- Stands at the far end of a router's wooden table, holds the end of a 2.85 m drive belt and lets the owner tighten it. One stands on each side of the table.
- Datum: the belt-draw screw's axis, 49.5 mm above the table, and the front face, where the gantry is to stop.
- Belt holder: a block 20 mm long with an M5 nut. It reaches 13 mm to one side of the screw and 6.5 mm to the other, and from 13.5 mm below it to 5.4 mm above. It is mirrored on the other side of the table. It must slide but not turn. The washer and screw that lock the belt's folded end into it stand 3.2 mm above its top.
- A switch on the gantry, 67 mm above the table and 3.5 mm beside the axis, must be pressed as the gantry arrives.
- The belt pulls toward the gantry with up to 81 N.
- The table's edge is 26.5 mm from the axis.
- 2,000 a year.

The belt pulls 49.5 mm above the table and wants to tip the piece over its front edge. I put the two wood screws behind, 48 mm from that edge, so they hold 81 x 49.5 / 48 = 84 N between them.

The holder slides in a channel 26.6 mm wide, centred on the screw. Its 13 mm side then has 0.3 mm of play whichever hand it is, and one shape serves both sides of the table. An M5 x 30 screw through an 8 mm rear wall draws it, with 9 mm of take-up. Bent at the channel's floor, that wall alone sees 81 x 13.5 / (34 x 8² / 6) = 3 MPa.

A bar bridges the channel's mouth up to 74 mm, and its front presses the switch. The same front face stops the gantry.

It is printed upright in PLA, with supports under the bar. The belt's load does cross the layers, but 3 MPa is low.

The model, in build123d:

```python
"""Belt tensioner. Guides a belt holder; its face works the Y switch and stops the gantry.

The origin lies on the table, in the front face, 49.5 mm under the belt-draw screw's axis; y runs away from the gantry.
"""

import math
from collections import namedtuple
from build123d import *

Y = Vector(0, 1, 0)
Z = Vector(0, 0, 1)
CUT = Mode.SUBTRACT
CLEAR = {2: 2.4, 3: 3.4, 5: 5.5, 8: 8.4}  # clearance holes
SINK = {2: 5, 5: 10.5, 8: 20.6}  # counterbores, with room for the driver or socket
NUT = {2: (4, 1.6, 1.6), 5: (8, 4.7, 6.2), 8: (13, 6.8, 9.2)}  # ISO 4032 for M2, else ISO 7040: across flats, hexagon's height, whole height
NUT_PLAY = 0.3
SUNK_HEAD = {3: 6.72, 4: 8, 5: 11.2}  # ISO 10642 and wood screws, 90 degrees
DECK = 6
BELT_W = 10
LOCK_Z = (-13.5, BELT_W / 2 + 0.4)  # foot and top of what holds a fold, from the belt's middle
PULLEY_HUB = 6
PULLEY_FACE = 11
PULLEY_AT = 8  # hub from the motor's face
BELT_DROP = PULLEY_AT + PULLEY_HUB + 1 + PULLEY_FACE / 2  # middle of the belt from the motor's face
HOUSING_Z = (64, 135)
Y_MOTOR_Z = HOUSING_Z[0] + DECK
Y_BELT_Z = Y_MOTOR_Z - BELT_DROP
HOLDER_X = (-6.5, 13)
HOLDER_WALL = 4
ANCHOR_FOOT = 16
FOOT_T = 5
TENSIONER_HALF, TENSIONER_L, TENSIONER_H, TENSIONER_WALL, TAKE_UP = 17, 40, 74, 8, 9


def seat(point, way=Z, across=None):
    """A place at point, with its z along way and its x along across."""
    return Location(Plane(Vector(point), x_dir=across, z_dir=way))


def way_of(place, local=Z):
    return (place * Location(local)).position - place.position


def block(x, y, z, mode=Mode.ADD, at=Location()):
    """A box between two values of x, y and z."""
    with Locations(at * Location((sum(x) / 2, sum(y) / 2, sum(z) / 2))):
        Box(abs(x[1] - x[0]), abs(y[1] - y[0]), abs(z[1] - z[0]), mode=mode)


def rod(at, d, start, end, mode=Mode.ADD):
    """A cylinder along the z of a place."""
    with Locations(at * Location((0, 0, (start + end) / 2))):
        Cylinder(d / 2, abs(end - start), mode=mode)


def hole(at, d, start, end, up=None):
    """A hole; one that lies flat on the printer, whose upward way is up, gets a roof of 45 degrees."""
    if up is None or abs(up.dot(way_of(at))) > 0.01:
        return rod(at, d, start, end, CUT)
    r, ridge = d / 2, 0.55 * d
    with BuildSketch(Plane(at.position, x_dir=up, z_dir=way_of(at)).offset(start)) as outline:
        with BuildLine():
            arc = CenterArc((0, 0), r, 45, 270)
            Polyline(arc @ 1, (ridge, ridge - r * math.sqrt(2)), (ridge, r * math.sqrt(2) - ridge), arc @ 0)
        make_face()
    extrude(outline.sketch, amount=end - start, dir=way_of(at), mode=CUT)


def prism(plane, points, start, end, mode=Mode.ADD):
    """A polygon, extruded between two heights over its plane."""
    with BuildSketch(plane.offset(start)) as outline:
        Polygon(*points, align=None)
    extrude(outline.sketch, amount=end - start, dir=plane.z_dir, mode=mode)


def polar(r, degrees, centre=(0, 0)):
    return centre[0] + r * math.cos(math.radians(degrees)), centre[1] + r * math.sin(math.radians(degrees))


def hexagon(flats):
    return [polar(flats / math.sqrt(3), 60 * k) for k in range(6)]


Bolt = namedtuple("Bolt", "at d length grip")  # at: under the head; grip: from there to the nut


def bolt_hole(bolt, sunk=0, pocket=0, trap=0, up=None):
    """Clearance hole; a counterbore; a hexagon pocket behind the nut, or a trap that it slides into along x."""
    at, flats, tall = bolt.at, NUT[bolt.d][0] + NUT_PLAY, NUT[bolt.d][2] + NUT_PLAY
    hole(at, CLEAR[bolt.d], 0, -bolt.length - 1, up)
    if sunk:
        hole(at, SINK[bolt.d], 0, sunk, up)
    if pocket:
        prism(Plane(at), hexagon(flats), -bolt.grip - pocket, -bolt.grip, CUT)
    if trap:
        block((-flats / math.sqrt(3), trap), (-flats / 2, flats / 2), (-bolt.grip - tall, -bolt.grip), CUT, at)


def countersink(at, d, depth):
    hole(at, d + 0.5, 0, -depth)
    with Locations(at):
        Cone(d / 2, SUNK_HEAD[d] / 2, (SUNK_HEAD[d] - d) / 2, align=(Align.CENTER, Align.CENTER, Align.MAX), mode=CUT)


Y_DRAW = Bolt(seat((0, TENSIONER_L, Y_BELT_Z), Y, Z), 5, 30, TENSIONER_WALL + TAKE_UP + HOLDER_WALL)
TENSIONER_SCREWS = [(k * 9, TENSIONER_L + ANCHOR_FOOT / 2, FOOT_T) for k in (-1, 1)]

half, way = TENSIONER_HALF, HOLDER_X[1] + 0.3
floor, roof = Y_BELT_Z + LOCK_Z[0], Y_BELT_Z + LOCK_Z[1] + 4
with BuildPart() as part:
    prism(Plane.YZ, [(0, 0), (TENSIONER_L + ANCHOR_FOOT, 0), (TENSIONER_L + ANCHOR_FOOT, FOOT_T), (TENSIONER_L, FOOT_T), (TENSIONER_L, roof), (10, roof), (6, TENSIONER_H), (0, TENSIONER_H)], -half, half)
    block((-way, way), (0, TENSIONER_L - TENSIONER_WALL), (floor, roof), CUT)
    bolt_hole(Y_DRAW)
    for spot in TENSIONER_SCREWS:
        countersink(Location(spot), 4, FOOT_T)

result = part.part
```
